A steel outdoor cabinet, 2300 mm long and 800 mm wide over its walls, needs a ridge roof; this part is one long half of it, and an equal half meets it over the centre line. Measured from the middle of the cabinet at the top of the walls, upright webs at −575, −22 and 531 mm along the length carry it, with one more web at each end. Rain must fall clear of doors whose closed locks stand 38 mm out from the wall. A strip closes the underside level with the wall tops and needs an upright edge to join. The ridge may rise 300 mm at most. The roof stands in rain and sun for decades, and 600 halves are needed a year.

Each half is one piece of 2 mm DC01 sheet, laser-cut and folded once, so the only seam on the slopes is the ridge.

- **Overhang:** the outer edge lies 445 mm from the centre line, 45 mm beyond the wall. Water drips 7 mm outside the locks. The length of 2390 mm gives the same overhang at both ends.
- **Fascia:** the edge is folded down 50 mm to the level of the wall tops. It stiffens the long free edge and gives the underside strip its upright face.
- **Fall:** the slope rises 40 mm over 445 mm, which is 5.1°. Water runs off, and the ridge stands only 90 mm above the walls.
- **Ridge:** the top edge is cut square. The two inner corners touch on the centre line, and the outer ones stay about 0.4 mm apart, a small open vee for the butt weld.

The fold has a 2 mm inside radius.

Bare DC01 rusts in the rain, so the roof is painted on all faces once its seams are welded. Its decades outdoors depend on that paint, which must be mended wherever it is damaged.

The model, in FreeCAD:

```python
"""Roof skin."""

import FreeCAD as App
import Part
from FreeCAD import Vector
from math import atan2, cos, pi, sin, tan

LENGTH = 2300
DEPTH = 800
T = 2  # sheet, and its inside bend radius
OVERHANG, FASCIA, RISE = 45, 50, 40
ROOF_HALF_L, ROOF_HALF_W = LENGTH / 2 + OVERHANG, DEPTH / 2 + OVERHANG


def at(y, z):
    """A point of the section, on the plane of the skin's low x end."""
    return Vector(-ROOF_HALF_L, y, z)


pitch = atan2(RISE, ROOF_HALF_W)
vee = T * sin(pitch)
ridge = FASCIA + RISE - vee * tan(pitch)

# The bend's two faces share one centre
bend = pi / 2 - pitch
centre = at(ROOF_HALF_W - 2 * T, FASCIA - 2 * T * tan(bend / 2))


def on_bend(radius, angle):
    return centre + Vector(0, radius * cos(angle), radius * sin(angle))


outer = [on_bend(2 * T, a) for a in (0, bend / 2, bend)]
inner = [on_bend(T, a) for a in (bend, bend / 2, 0)]
foot_out, foot_in = at(ROOF_HALF_W, 0), at(ROOF_HALF_W - T, 0)
top_out, top_in = at(vee, ridge), at(0, ridge - T * cos(pitch))

section = Part.Wire([
    Part.LineSegment(foot_out, outer[0]).toShape(),
    Part.Arc(*outer).toShape(),
    Part.LineSegment(outer[2], top_out).toShape(),
    Part.LineSegment(top_out, top_in).toShape(),
    Part.LineSegment(top_in, inner[0]).toShape(),
    Part.Arc(*inner).toShape(),
    Part.LineSegment(inner[2], foot_in).toShape(),
    Part.LineSegment(foot_in, foot_out).toShape(),
])

result = Part.Face(section).extrude(Vector(2 * ROOF_HALF_L, 0, 0))
Part.show(result)
```
